The wrapper's film carriage climbs a mast, and this is its left side, 1,885 mm from foot plate to cap. x is from the mast's middle, y rearward from the back of its front plate (94 mm wide), z from the foot.

Inside run 40 mm rollers, at x = 33.9 to 43.9, between tracks at y = 3 and 144. Each presses with up to 320 N. The trolley leaves through the open back and is 32.4 mm wide from the middle. The hood leaves room to x = 55. The mast's foot takes 270 N·m fore and aft.

Provide for:
- M12 x 1 sensors at y = 71, z = 180 and 1,780
- 18 mm grommets at y = 54, z = 28 and 1,842
- M3 screws at y = 16 and 40, z = 1,810
- a way in for 10 mm screw heads at y = 37, z = 513 and 537

Quantity: 150 a year.

Tracks, wall and a seat for the front plate can all come from one folded sheet, so I use 3 mm S235, laser cut with all its holes and bent twice.

The wall's outside is at x = 50. In front a 25 mm flange carries the front plate and, on its inside, the front track. At the rear a 15 mm lip makes the other track and ends at x = 35, 2.6 mm clear of the trolley. With 3 mm inside radii the tracks are flat out to x = 44, just past the rollers' edge.

A roller's 320 N acts about 8 mm from the lip's root. Spread over 30 mm of length, that gives 57 MPa. The 147 mm deep wall takes its half of the mast's bending at about 12 MPa.

The sensor holes are tapped in the wall. The screw heads pass through two 11 mm holes.

The part in OpenSCAD (millimetres):

```openscad
// Left mast side. Here x = 0 is the wall's outside, 50 mm from the mast's middle, and y = 0 lies 8 mm ahead of the back of the front plate; z = 0 is on the foot.

$fn = 96;

DECK_Z = 195;
DECK_T = 10;
DECK_TOP = DECK_Z + DECK_T;
MAST_FRONT = 5;
MAST_REAR = 155;
MAST_T = 3;
MAST_LIP = 15;
MAST_FLANGE = 25;
MAST_TOP = 2100;
FOOT_T = 10;
MAST_Z = DECK_TOP + FOOT_T;
BUFFER_H = 25;
LIFT_TRAVEL = 1600;
LIFTED = 410;
TROLLEY_Z = DECK_TOP + BUFFER_H + LIFTED;
FLAG = [79, 165];
LINK_Z = 100;
BAR_SCREWS = [for (v = [-12, 12]) [45, LINK_Z + v]];
KEY_HOLE = 11;
LIMIT_ZS = [for (rise = [0, LIFT_TRAVEL]) TROLLEY_Z - LIFTED + FLAG[1] + rise];
SONAR_SCREWS = [[24, 2025], [48, 2025]];
WIRE_TUBE_Y = 62;
WIRE_HOLE = 18;
WIRE_ENTRY_Z = 243;
TOP_EXIT_Z = 2057;
eps = 0.1;

t = MAST_T;
front = MAST_FRONT + MAST_T;
rear = MAST_REAR;

// Points of a quarter bend of radius r about c, from angle a to angle b.
function bend(c, r, a, b, steps = $fn / 4) =
    [for (i = [0 : steps]) let (w = a + (b - a) * i / steps) c + r * [cos(w), sin(w)]];

module section() {
    front_bend = [-2 * t, front + 2 * t];
    rear_bend = [-2 * t, rear - 2 * t];
    polygon(concat(
        [[-MAST_FLANGE, front]],
        bend(front_bend, 2 * t, -90, 0),
        bend(rear_bend, 2 * t, 0, 90),
        [[-MAST_LIP, rear], [-MAST_LIP, rear - t]],
        bend(rear_bend, t, 90, 0),
        bend(front_bend, t, 0, -90),
        [[-MAST_FLANGE, front + t]]
    ));
}

// A hole through the wall, at height z above the floor.
module wall_hole(d, y, z) {
    translate([eps, y, z - MAST_Z])
        rotate([0, -90, 0])
            cylinder(d = d, h = t + 2 * eps);
}

difference() {
    linear_extrude(height = MAST_TOP - MAST_Z)
        section();

    for (z = [WIRE_ENTRY_Z, TOP_EXIT_Z])
        wall_hole(WIRE_HOLE, WIRE_TUBE_Y, z);
    for (z = LIMIT_ZS)
        wall_hole(12, FLAG[0], z);
    for (p = SONAR_SCREWS)
        wall_hole(3, p[0], p[1]);
    for (p = BAR_SCREWS)
        wall_hole(KEY_HOLE, p[0], TROLLEY_Z + p[1]);
}
```
